A wooden grip on a grill tends to split where its steel rod enters, and your part is there to prevent it.

Datum is the end face of the grip's neck. The neck is 18 mm in diameter and 10 mm long, with a 2 mm radius on its front edge; behind it the wood steps out to 26 mm. An 8 mm stainless rod passes through the middle of your part into the wood. When the loaded grill is lifted, the rod presses sideways inside the hole with about 240 N.

It is seen, touched and washed, and sits outdoors near food, so it must not rust or need a coating. The wood shrinks and swells, and diameters vary slightly, so it has to end up tight. Two per grill: 800 a year.

A closed hoop round the neck takes the splitting force. If all 240 N tried to burst it, 0.5 mm sheet over a 9.5 mm depth would see 240 / (2 × 0.5 × 9.5) = 25 MPa, so thin 304 stainless is plenty, and it needs no coating.

The part is a small cup, spun from a pierced disc. Its end wall covers the end grain round the rod. The inside is 18 mm wide with a 2 mm corner, like the neck, and 9.5 mm deep. That is 0.5 mm short of the shoulder, so the cup goes fully home on the neck's end.

The hole is 8.4 mm, which clears the rod by 0.2 mm all round. Thin sheet also lets the rim be rolled down tight on each neck, which takes up the differences in the wood.

The part in OpenSCAD (millimetres):

```openscad
// Ferrule.

$fn = 96;

ROD_D = 8;
NECK_D = 18;
NECK_L = 10;
NECK_R = 2;
FERRULE_T = 0.5;
FERRULE_HOLE = ROD_D + 0.4;

// points of an arc about c, from angle a0 to a1
function arc(c, r, a0, a1, n = $fn / 4) =
    [for (i = [0:n]) let (a = a0 + (a1 - a0) * i / n) c + r * [cos(a), sin(a)]];

module shell() {
    corner = [NECK_D / 2 - NECK_R, NECK_R];

    rotate_extrude()
        polygon(concat(
            // inside
            [[FERRULE_HOLE / 2, 0]],
            arc(corner, NECK_R, -90, 0),
            [[NECK_D / 2, NECK_L - FERRULE_T]],
            // outside
            [[NECK_D / 2 + FERRULE_T, NECK_L - FERRULE_T]],
            arc(corner, NECK_R + FERRULE_T, 0, -90),
            [[FERRULE_HOLE / 2, -FERRULE_T]]
        ));
}

shell();
```
